This link joins a robot's shoulder to its elbow, 760 mm apart; 500 a year. Sideways sizes are from the robot's mid-plane, lengths from the shoulder axis.

- Shoulder reducer: face at 154, 179 mm pilot, ten M12 on a 128 mm circle. The turret's ring, 286 mm across, ends at 112.
- Elbow reducer: face at 126, 140 mm pilot, M6: 18 on a 120 mm circle, nine on 90. The elbow's collar ends at 117, bore 198.
- Cap over the shoulder screws: 216 mm, three M4 on 196.
- Grease leaves both reducers by the middle of their outputs: the shoulder's at a plug reached through this arm's web, the elbow's through this arm's hub to an M8 plug.
- Cables cross in a 37 mm sleeve, 531 along and 26 aside, under a 66 mm stand-off at 226 with four M6 on 53. A post (M6) stands at 452, 53 aside. An M5 earth screw sits at 383, 69 aside.
- Joint zeros: two 6 mm H7 holes. One, for a pin, faces the turret at 92, 92 aside; the other, for a gauge, is in the side of the elbow hub at 760, 176 from the mid-plane.
- Stops: it carries two crush slugs, 22 × 36 mm, at 186 mm radius, centred at 102, up to 85 kN each. Elbow slugs at 89.5 mm radius strike it after 257° of swing, about 28 kN on average.

An emergency stop puts 3,300 N m through the shoulder.

Every kilogram here is carried by the shoulder drive, so the arm is a hollow A356 sand casting, heat-treated to T6 and cast flat on one core.

The closed box section has 9 mm walls and is about 158 × 86 mm at the waist. Even with all 3,300 N m there, nominal bending stress is below 30 MPa. A blow on a shoulder slug is harder: 85 kN at 186 mm is 15,800 N m. With all of that at the waist the stress would be about 120 MPa, still under the 165 MPa or so at which A356-T6 yields.

The shoulder screws clamp an 18 mm web. The elbow's M6 screws pass through 66 mm of metal, which gives them a long stretch and keeps them tight. Both reducer seats face the same way, so they are machined in one set-up and stay parallel.

The shoulder slugs sit on a cast lug with a 5 mm round at its root. A beam inside the arm, behind the lug, runs into both side walls and spreads the blow. The elbow's stop is a rib cast on the hub, inside the collar's bore. A thickened boss keeps a full wall round the stand-off's seat.

The part in CadQuery (millimetres):

```python
"""Lower arm: x runs from the shoulder (J2) to the elbow (J3), z sideways from the robot's mid-plane."""

import math
import cadquery as cq


def ring(circle, count, first=0.0):
    """Points evenly spaced on a bolt circle."""
    turns = [math.radians(first + 360 * k / count) for k in range(count)]
    return tuple((circle / 2 * math.cos(t), circle / 2 * math.sin(t)) for t in turns)


def polar(radius, angle):
    return radius * math.cos(math.radians(angle)), radius * math.sin(math.radians(angle))


def beside(radius, angle, side):
    """The point that lies so far to the left of a radial line."""
    return tuple(a + b for a, b in zip(polar(radius, angle), polar(side, angle + 90)))


ARM = 760                        # shoulder to elbow
CENTRE = ((0, 0),)
J3_RANGE = (-80, 175)
OVERRUN = 1                      # degrees from the end of a range to its buffer
ZERO_D = 6                       # an H7 hole at each joint lines up with its neighbour's at the joint's zero, for a pin (J2) or a two-pin gauge (J3)
DRAFT, STOCK = 1.2, 3            # sand castings: draft and machining stock
LEAD_IN = 0.5
CORD = 2.5
GLAND_DEEP = 2
PITCH = {3: 0.5, 4: 0.7, 5: 0.8, 6: 1, 8: 1.25, 10: 1.5, 12: 1.75, 16: 1.5}      # M16 is the fine thread
CLEAR = {3: 3.4, 4: 4.5, 5: 5.5, 6: 6.6, 8: 9, 10: 11, 12: 13.5}


class Reducer:
    """Reducer unit: the case flange bears at z = 0, the output face lies at z = out."""

    def __init__(self, carrier, out, out_points):
        self.carrier, self.out, self.out_points = carrier, out, out_points


class Slug:
    """A crush buffer of soft aluminium. One on each side of a stop lies tangent to the circle of that radius, spread degrees from the stop's middle."""

    def __init__(self, length, radius, spread):
        self.length, self.radius, self.spread = length, radius, spread

    def tip(self, r, middle, side, away=0):
        """The point r out from the axis on the face that the slug strikes; side is 1 or -1. A cast face stands further out by its draft, that far away toward its root."""
        return beside(r, middle + side * self.spread, side * (self.length / 2 - away * math.tan(math.radians(DRAFT))))

    def seat(self, r, middle, side, away=0):
        """The same on the face that carries the slug."""
        return self.tip(r, middle + 2 * side * self.spread, -side, away)


ELBOW_BOLTS = tuple(polar(r, group + k * step) for group in (0, 120, 240)
                    for r, step, ks in ((60, 15, (-2.5, -1.5, -0.5, 0.5, 1.5, 2.5)), (45, 24, (-1, 0, 1))) for k in ks)
J2_UNIT = Reducer(179, 54, ring(128, 10))
J3_UNIT = Reducer(140, 54, ELBOW_BOLTS)
ARM_CLAMP_D = 23
CLAMP_TAB = 12
CLAMP_HOLE = 8.5
J2_SEAT = -100
J2_SLUG = Slug(36, 186, 13)
J2_SLUG_Z = 102
SLUG_PIN = (6, 6)
PAD_LEAD, PAD_RADII, PAD_END = 4, (163, 209), 86               # the lug: degrees ahead of the arm, its radii from J2, its free face
PAD_FILLET, PAD_BEAM = 5, (84, 220, 30)                        # the round at its root; the beam behind it, which runs into both side walls: width, length, height
J2_ZERO_R, J2_ZERO_ANGLE = 130, 45                             # behind the upright arm
ARM_PART, HUB_INNER, ARM_ROUND = 178, 121, 36
ARM_ROWS = ((0, 117, 127, 215), (110, 103, 122, 218), (230, 88, 117, 210), (330, 83, 112, 202), (430, 80, 115, 204),
            (540, 79, 140, 226), (630, 79, 161, 244), (700, 82, 164, 236), (760, 86, 164, 209))    # x, half width, inner and outer face
ARM_WALL, ARM_HOLLOW = 9, (150, 600)
HUB_R, HUB_TOP, RIM_R, RIM_TOP, DISH_R = 138, 199, 124, 219, 112
CAP_SEAT = 187
CAP_D = 216
CAP_SCREWS = ring(196, 3)
ARM_CLAMPS = ring(60, 8, 0)                                    # for the fixture's screws
J2_OUT, J2_WEB = J2_UNIT.out - J2_SEAT, 172
J2_WASHER = (13, 24, 2.5)                                      # ISO 7089, 300 HV
J3_WASHER = (6.4, 12, 1.6)
TOP_R, TOP_FACE, TOP_SINK = 101, 214, 192
ARM_WINDOW = (260, 76, 44)                                     # core print opening: x, length, width
STANDOFF_AT = (531, 26)
STANDOFF_SEAT = 226
STANDOFF_D = 66
STANDOFF_BOSS = 104                                            # inside the arm; it keeps a full wall round the stand-off's spot face
ARM_WAY = 41
POST_SEAT, EARTH_SEAT, POST_D, STUD_IN = 210, 206, 18, 10
POST_SCREW = ((-80, ARM_CLAMP_D / 2 + CLAMP_TAB),)             # from the stand-off; the post's clamp holds the harness in line with the stand-off's slot
STRIP_SKEW = -2.6
STANDOFF_SCREWS = ring(53, 4, 45)
ARM_EARTH = (-150, 36)
J3_POCKET, J3_RING, J3_OUTLET_ANGLE, J3_OUTLET_Z = 66, 72, 60, 176    # J3's grease leaves through the output and the back of the hub
HUB_GROOVE, HUB_FLAT, HUB_POCKET = (75, 92, 167), 67, 190      # the elbow hub is cored out: the groove's radii and floor, its inner radius beside the rib, the pocket's floor
J3_SLUG, J3_SLUG_Y, J3_RIB = Slug(26, 89.5, 17), -109, (81.5, 97.5, 100)      # rib: radii and free face
J3_SEAT = -72
J3_OUT = J3_UNIT.out - J3_SEAT
J3_ZERO_Z = 176


def outline(points, workplane):
    """A closed wire through corners (u, v) or (u, v, radius)."""
    corners = []
    for before, here, after in zip(points[-1:] + points[:-1], points, points[1:] + points[:1]):
        p = cq.Vector(*here[:2])
        radius = here[2] if len(here) > 2 else 0
        if not radius:
            corners.append((p, p, p))
            continue
        a, b = (cq.Vector(*before[:2]) - p).normalized(), (cq.Vector(*after[:2]) - p).normalized()
        half = a.getAngle(b) / 2
        run = radius / math.tan(half)
        corners.append((p + a * run, p + (a + b).normalized() * (radius / math.sin(half) - radius), p + b * run))
    path = workplane.moveTo(corners[0][0].x, corners[0][0].y)
    for (start, middle, end), following in zip(corners, corners[1:] + corners[:1]):
        if (end - start).Length > 1e-6:
            path = path.threePointArc((middle.x, middle.y), (end.x, end.y))
        if (following[0] - end).Length > 1e-6:
            path = path.lineTo(following[0].x, following[0].y)
    return path.close()


def oblong(width, height, radius=0, at=(0, 0)):
    u, v = width / 2, height / 2
    return [(at[0] + a, at[1] + b, radius) for a, b in ((-u, -v), (u, -v), (u, v), (-u, v))]


def prism(points, start, end, draft):
    """An outline extruded from one height to another; it narrows by draft on its way."""
    return outline(points, cq.Workplane("XY", origin=(0, 0, start))).extrude(end - start, taper=draft)


def peg(diameter, start, end, at, draft):
    """A round boss from one height to another; it narrows by draft on its way."""
    radius, length = diameter / 2, abs(end - start)
    return cq.Solid.makeCone(radius, radius - length * math.tan(math.radians(draft)), length,
                             cq.Vector(at[0], at[1], start), cq.Vector(0, 0, math.copysign(1, end - start)))


def spun(points, at=(0, 0)):
    """A section of (radius, z) corners revolved about an upright axis."""
    return outline(points, cq.Workplane("XZ")).revolve(360, (0, 0, 0), (0, 1, 0)).translate((at[0], at[1], 0))


class Cut:
    """A machined feature, entered from side at level. kind: seat, fit (a finished seat with a lead-in), drill, ream, tap (size: diameter).
    turn: degrees about z, for a hole that lies aslant; point: the drill's angle."""

    def __init__(self, name, kind, side, level, depth, size, points=CENTRE, turn=0, point=140):
        self.name, self.kind, self.side, self.level = name, kind, side, level
        self.depth, self.size, self.points = depth, size, points
        self.turn, self.point = turn, point

    def tools(self):
        r, deep = self.size / 2, -self.depth
        tip = 1 / math.tan(math.radians(self.point / 2))
        if self.kind == "tap":
            core, drilled = r - PITCH[self.size] / 2, deep - 3 * PITCH[self.size]
            line = [(r, 0), (r, deep), (core, deep), (core, drilled), (0, drilled - core * tip)]
        elif self.kind == "ream":
            line = [(r, 0), (r, deep), (r - 0.1, deep), (r - 0.1, deep - 1), (0, deep - 1 - (r - 0.1) * tip)]
        else:
            line = {"seat": [(r, 0), (r, deep), (0, deep)], "drill": [(r, 0), (r, deep), (0, deep - r * tip)],
                    "fit": [(r + LEAD_IN, 0), (r, -LEAD_IN), (r, deep), (0, deep)]}[self.kind]
        tool = spun([(0, 0)] + line).val()
        return [tool.moved(place) for place in self.places()]

    def places(self):
        axis = "XYZ".index(self.side[1])
        normal = tuple(float(self.side[0] + "1") * (k == axis) for k in range(3))
        turned = cq.Location(cq.Vector(0, 0, 0), cq.Vector(0, 0, 1), self.turn)
        return [turned * cq.Location(cq.Plane(origin=p[:axis] + (self.level,) + p[axis:], normal=normal)) for p in self.points]


def port(name, side, level, wall, thread, points, turn=0):
    """A grease way through a wall, tapped at its mouth for a plug."""
    return [Cut(name + " way", "drill", side, level, wall, thread - PITCH[thread], points, turn), Cut(name + " plug", "tap", side, level, 1.5 * thread + 2, thread, points, turn)]


def zero_hole(axis, side, level, depth, points):
    return Cut(axis + " zero hole", "ream", side, level, depth, ZERO_D, points)


def moved(points, by):
    return tuple((u + by[0], v + by[1]) for u, v in points)


def arm_section(x, half, inner, outer, wall):
    """A rounded box across the lower arm, widest at the parting and drafted to both sides."""
    corner = lambda z: (half - wall - math.tan(math.radians(2)) * abs(z - ARM_PART), z - math.copysign(wall, z - ARM_PART), max(ARM_ROUND * math.tanh(abs(z - ARM_PART) / ARM_ROUND) - 2 - wall, 5))
    side = [corner(inner), *[(half, ARM_PART)] * (not wall), corner(outer)]
    return outline(side + [(-p[0], *p[1:]) for p in reversed(side)], cq.Workplane("YZ", origin=(x, 0, 0))).val()


def between(rows, x):
    """The row at x, on a smooth curve through the given rows."""
    k = min(max(sum(row[0] <= x for row in rows) - 1, 0), len(rows) - 2)
    slope = lambda i, n: (rows[min(i + 1, len(rows) - 1)][n] - rows[max(i - 1, 0)][n]) / (rows[min(i + 1, len(rows) - 1)][0] - rows[max(i - 1, 0)][0])
    h = rows[k + 1][0] - rows[k][0]
    t = (x - rows[k][0]) / h
    return [(1 + 2 * t) * (1 - t) ** 2 * rows[k][n] + t * (1 - t) ** 2 * h * slope(k, n) + t * t * (3 - 2 * t) * rows[k + 1][n] + t * t * (t - 1) * h * slope(k + 1, n)
            for n in range(1, len(rows[0]))]


def arm_loft(start, end, wall=0):
    count = round((end - start) / 70)
    places = [start + (end - start) * k / count for k in range(count + 1)]
    return cq.Workplane(obj=cq.Solid.makeLoft([arm_section(x, *between(ARM_ROWS, x), wall) for x in places]))


def on_arm(points):
    """Points of the cable cover, in the lower arm's coordinates."""
    return moved([beside(u, STRIP_SKEW, v) for u, v in points], STANDOFF_AT)


def stop_lug():
    """The lug that carries J2's slugs."""
    root = HUB_INNER + 6
    corners = [(*J2_SLUG.seat(r, -PAD_LEAD, side, root - J2_SLUG_Z), 5) for side in (1, -1) for r in PAD_RADII[::side]]
    return prism(corners, root, PAD_END, DRAFT).edges("<Z").fillet(2)


def slug_holes(slug, middle, z):
    """The holes for the pins of a pair of slugs."""
    return [Cut("Buffer pins", "drill", "+X", -slug.length / 2, SLUG_PIN[1] + 1, SLUG_PIN[0], ((-side * slug.radius, z),), middle + side * (slug.spread + 90), 118) for side in (1, -1)]


def stop_sector(draft=DRAFT):
    """The sector of the elbow hub that J3's slugs leave free over its whole range."""
    low, high = 90 + J3_RANGE[0] - OVERRUN, 90 + J3_RANGE[1] + OVERRUN
    root = HUB_GROOVE[2] + 3
    corners = [J3_SLUG.tip(r, middle, side, root + J3_SLUG_Y) for middle, side in ((high, 1), (low, -1)) for r in (60, 130)[::side]]
    return prism(moved(corners, (ARM, 0)), root, J3_RIB[2] - 1, draft)


def groove(near, far, floor):
    """A ring-shaped recess in the elbow hub."""
    return spun([(near, HUB_INNER - 1), (far, HUB_INNER - 1), (far - 1.2, floor, 4), (near + 1.2, floor, 4)], (ARM, 0))


POST_AT, EARTH_AT = on_arm(POST_SCREW), on_arm((ARM_EARTH,))

mid, inner = ARM_PART, HUB_INNER
gusset = [(30, 133), (184, 93), (310, 72), (310, -72), (184, -93), (30, -133)]
skin = (
    arm_loft(ARM_ROWS[0][0], ARM_ROWS[-1][0])
    .union(spun([(0, inner), (HUB_R - 1.4, inner), (HUB_R, mid - 0.3), (HUB_R - 0.5, HUB_TOP, 4), (RIM_R + 0.5, HUB_TOP + 2, 3), (RIM_R - 0.5, RIM_TOP + 1, 6), (0, RIM_TOP + 1)]))
    .union(spun([(0, inner), (TOP_R - 1.4, inner), (TOP_R, mid - 0.3), (TOP_R - 0.8, TOP_FACE, 7), (0, TOP_FACE)], (ARM, 0)))
    .union(prism(gusset, mid + 0.3, mid - 13.4, 3))
    .union(peg(STANDOFF_D + 14, mid + 12, STANDOFF_SEAT + STOCK, STANDOFF_AT, 2))
    .union(peg(POST_D + 8, mid + 4, POST_SEAT + STOCK, POST_AT[0], 2))
    .union(peg(POST_D, mid + 4, EARTH_SEAT + STOCK, EARTH_AT[0], 2))
    .union(stop_lug())
)
# the round at the lug's root
skin = skin.edges(cq.selectors.BoxSelector((140, -60, inner - 12), (225, 60, inner + 4), boundingbox=True)).fillet(PAD_FILLET)

# dish for the shoulder cap, drop-shaped flat round the elbow screws, recess over the J2 reducer
drop = [(646, 24, 12), (724, 76, 30), (800, 84, 10), (800, -84, 10), (724, -76, 30), (646, -24, 12)]
skin = (
    skin
    .cut(spun([(0, mid + 1), (82, mid + 1, 3), (83, CAP_SEAT + STOCK), (DISH_R - 1, CAP_SEAT + STOCK), (DISH_R + 0.5, RIM_TOP + 12), (0, RIM_TOP + 12)]))
    .cut(prism([(x - 3, y * 1.05, r + 3) for x, y, r in drop], 256, TOP_FACE + 0.5, 6))
    .cut(spun([(0, inner - 9), (124, inner - 9), (123, 137, 3), (105, 137, 2), (104, J2_OUT - 4, 3), (47, J2_OUT - 4, 3), (44, J2_OUT + 9, 4), (0, J2_OUT + 9)]))
)

# elbow hub: grease pocket, groove, and the rib for J3's stop
near, far, end = J3_RIB
skin = (
    skin
    .cut(spun([(0, inner - 1), (J3_POCKET / 2, inner - 1), (J3_POCKET / 2 - 2, HUB_POCKET, 6), (0, HUB_POCKET)], (ARM, 0)))
    .cut(groove(*HUB_GROOVE).cut(stop_sector()))
    .union(spun([(near - 2, inner + 1), (far, inner + 1), (far - 0.5, end), (near - 1.5, end)], (ARM, 0)).intersect(stop_sector()))
    .cut(groove(HUB_FLAT, near - 2.5, HUB_GROOVE[2] + 2).intersect(stop_sector(-DRAFT)))
)

# The hollow.
room = (
    arm_loft(*ARM_HOLLOW, ARM_WALL)
    .cut(peg(STANDOFF_BOSS, STANDOFF_SEAT + 16, STANDOFF_SEAT - 12, STANDOFF_AT, 8))
    .cut(prism(oblong(*PAD_BEAM[:2], 12, polar(J2_SLUG.radius - 8, -PAD_LEAD)), HUB_INNER - 6, HUB_INNER + PAD_BEAM[2], 10))
    .cut(peg(POST_D, EARTH_SEAT, EARTH_SEAT - 18, EARTH_AT[0], 5))
    # The window and the cable way across the arm, which also carry the core.
    .union(prism(oblong(*ARM_WINDOW[1:], 16, (ARM_WINDOW[0], 0)), 150, 90, 2))
    .union(peg(ARM_WAY + 1, ARM_PART - 5, 110, STANDOFF_AT, 2))
    .union(peg(ARM_WAY, ARM_PART + 5, 260, STANDOFF_AT, 1.2))
)

AT_ELBOW = ((ARM, 0),)
LOWER_ARM_CUTS = [
    Cut("Clamping holes", "drill", "+Z", ARM_PART + 1, ARM_PART - J2_OUT - 6, CLAMP_HOLE, ARM_CLAMPS),
    Cut("Inner clamping holes", "drill", "-Z", 130, 30, 5, on_arm(STANDOFF_SCREWS)),      # in line with the stand-off's screws
    Cut("J2 output pilot", "fit", "-Z", J2_OUT - 4, 4, J2_UNIT.carrier),
    Cut("Room for the J3 case", "seat", "-Z", J3_RIB[2], J3_OUT - 4 - J3_RIB[2], 2 * J3_RIB[0], AT_ELBOW),
    Cut("J3 output pilot", "fit", "-Z", J3_OUT - 4, 4, J3_UNIT.carrier, AT_ELBOW),
    Cut("J3 output gland", "seat", "-Z", J3_OUT, GLAND_DEEP, J3_RING + 2 * CORD, AT_ELBOW),
    *port("J3 grease", "+X", TOP_R + polar(ARM, J3_OUTLET_ANGLE)[0], TOP_R - J3_POCKET / 2 + 4, 8, ((-polar(ARM, J3_OUTLET_ANGLE)[1], J3_OUTLET_Z),), J3_OUTLET_ANGLE),
    Cut("J2 plug way", "drill", "+Z", ARM_PART + 1, ARM_PART - J2_OUT - 6, 14),
    zero_hole("J2", "-Z", HUB_INNER, 10, (polar(J2_ZERO_R, J2_ZERO_ANGLE),)),
    zero_hole("J3", "+Y", TOP_R, 8, ((ARM, J3_ZERO_Z),)),
    *slug_holes(J2_SLUG, -PAD_LEAD, J2_SLUG_Z),
    Cut("Cap seat", "seat", "+Z", CAP_SEAT + STOCK + 0.5, STOCK + 0.5, CAP_D + 1),
    Cut("Shoulder screw seats", "seat", "+Z", ARM_PART + 1, ARM_PART + 1 - J2_WEB, J2_WASHER[1] + 1, J2_UNIT.out_points),
    Cut("J2 output screws", "drill", "+Z", J2_WEB, 22, CLEAR[12], J2_UNIT.out_points),
    Cut("Cap screws", "tap", "+Z", CAP_SEAT, 10, 4, CAP_SCREWS),
    Cut("Elbow screw seats", "seat", "+Z", TOP_FACE + 1, TOP_FACE + 1 - TOP_SINK, J3_WASHER[1] + 0.5, moved(J3_UNIT.out_points, AT_ELBOW[0])),
    Cut("J3 output screws", "drill", "+Z", TOP_SINK, TOP_SINK - J3_OUT + 1, CLEAR[6], moved(J3_UNIT.out_points, AT_ELBOW[0])),
    Cut("Stand-off seat", "seat", "+Z", STANDOFF_SEAT + 10, 10, STANDOFF_D + 14, (STANDOFF_AT,)),
    Cut("Stand-off screws", "tap", "+Z", STANDOFF_SEAT, 22, 6, on_arm(STANDOFF_SCREWS)),
    Cut("Post seat", "seat", "+Z", POST_SEAT + STOCK, STOCK, POST_D + 10, POST_AT),
    Cut("Post stud", "tap", "+Z", POST_SEAT, STUD_IN + 5, 6, POST_AT),
    Cut("Earth seat", "seat", "+Z", EARTH_SEAT + STOCK, STOCK, POST_D + 4, EARTH_AT),
    Cut("Earth screw", "tap", "+Z", EARTH_SEAT, 9, 5, EARTH_AT),
]

arm = skin.cut(room)
tools = [tool for cut in LOWER_ARM_CUTS for tool in cut.tools()]

result = cq.Workplane(obj=arm.val().cut(*tools).clean())
```
